A pool skimmer's right hull holds an air float: an ABS tub with a 3 mm wall, open toward the craft's centreline at x 125, which this piece must close for good against chlorinated or salt water. With y aft and z up, the tub's edge runs through (y, z) −126, −12.7; 100, 15.1; 100, 94; 159, 94; 159, 143; −196, 143; −196, 93; and −126, 82 mm. Its corners are rounded to 7 mm, but to 4 mm at 100, 94 and at −126, 82, and the two at the top are sharp. A hull wall reaches out to x 119.7 at its top, 120.8 at z 28 and 121.4 at the float's foot, and through it comes a loose 4 mm latch pin at y −158, z 36, whose end lies at x 121.5 when fully home and which must not work out; 30,000 are needed a year.

The joint must stay airtight for life, so the lid is ABS like the tub and is welded to it all round. A gasket and screws would add leak paths.

It is an injection-moulded plate 3 mm thick, from x 122 to 125, which clears the hull wall by at least 0.5 mm. A lip 2 mm high stands 0.3 mm inside the tub's wall and locates the lid for welding. The top edge stops at z 142.5, just short of the tub's.

The latch pin lies outside the float's outline, ahead of its deep part. A 12 mm high ear therefore reaches forward to y −163, past the pin. Its face at x 122 leaves the pin 0.5 mm of play, so the pin can be a slip fit and needs no clip.

The model, in CadQuery:

```python
"""Float lid right."""

import math
import cadquery as cq

TRIM_ANGLE = 7
WALL = 2.8
ROOF_Z = 146
TAB_PIVOT = (-158, 36)
FLOAT_X, FLOAT_Y, FLOAT_WALL, FLOAT_STEP = (122, 170), (-126, 100, 159), 3, 94
FLARE = [(-196, 93), (FLOAT_Y[0], 82)]  # the float's bow overhangs the water, and bears once the craft's bow sinks under load


def tan(degrees):
    return math.tan(math.radians(degrees))


def keel(y, lift=0.0):
    """z of the level plane that lies so far above the keels."""
    return y * tan(TRIM_ANGLE) + lift / math.cos(math.radians(TRIM_ANGLE))


def oblong(u0, u1, v0, v1, radius=0.0):
    return [(u0, v0, radius), (u1, v0, radius), (u1, v1, radius), (u0, v1, radius)]


def corners(points):
    """Each corner with its radius and the directions of the edges that leave it."""
    spots = [cq.Vector(*p[:2]) for p in points]
    return [(p, (*points[k], 0)[2], (spots[k - 1] - p).normalized(), (spots[(k + 1) % len(spots)] - p).normalized()) for k, p in enumerate(spots)]


def inset(points, by):
    """The outline moved inward; its radii follow."""
    turn = math.copysign(1, sum(a[0] * b[1] - a[1] * b[0] for a, b in zip(points, [*points[1:], points[0]])))
    moved = []
    for p, radius, back, on in corners(points):
        sine = turn * on.cross(back).z
        q = p + (back + on) * (by / sine)
        moved.append((q.x, q.y, max(radius - math.copysign(1, sine) * by, 0.4) if radius else 0))
    return moved


def outline(points, x):
    """A wire through corners (y, z) or (y, z, radius), at x."""
    wire = cq.Workplane("YZ", origin=(x, 0, 0))
    for k, (p, radius, back, ahead) in enumerate(corners(points)):
        half = back.getAngle(ahead) / 2
        reach = radius / math.tan(half)
        start = p + back * reach
        wire = wire.lineTo(start.x, start.y) if k else wire.moveTo(start.x, start.y)
        if radius:
            mid = p + (back + ahead).normalized() * (radius / math.sin(half) - radius)
            end = p + ahead * reach
            wire = wire.threePointArc((mid.x, mid.y), (end.x, end.y))
    return wire.close().val()


def prism(points, start, end, narrow=0.0):
    """The outline from one x to the next, narrowed all round at the second."""
    far = inset(points, narrow) if narrow else points
    return cq.Workplane(obj=cq.Solid.makeLoft([outline(points, start), outline(far, end)], True))


def float_outline(top=160):
    """The float from the side: its deep part stands on the hull's bottom, and shallower ends reach aft and forward."""
    (front, step, rear), (stem, forefoot) = FLOAT_Y, FLARE
    return [(front, keel(front, WALL), 7), (step, keel(step, WALL), 7), (step, FLOAT_STEP, 4), (rear, FLOAT_STEP, 7), (rear, top), (stem[0], top), (*stem, 7), (*forefoot, 4)]


def make_float_lid_right():
    """Welded on the float, and located by a lip. Its ear keeps the latch pin in."""
    x0, x1 = FLOAT_X[0], FLOAT_X[0] + FLOAT_WALL
    points = float_outline(ROOF_Z - WALL - 0.7)
    ear = oblong(TAB_PIVOT[0] - 5, FLOAT_Y[0] + 9, TAB_PIVOT[1] - 6, TAB_PIVOT[1] + 6, 4)
    lip = prism(inset(points, FLOAT_WALL + 0.3), x1, x1 + 2, 0.6).cut(prism(inset(points, FLOAT_WALL + 2.4), x1, x1 + 2))
    return prism(points, x1, x0, 0.1).union(prism(ear, x1, x0, 0.1)).union(lip)


result = make_float_lid_right()
```
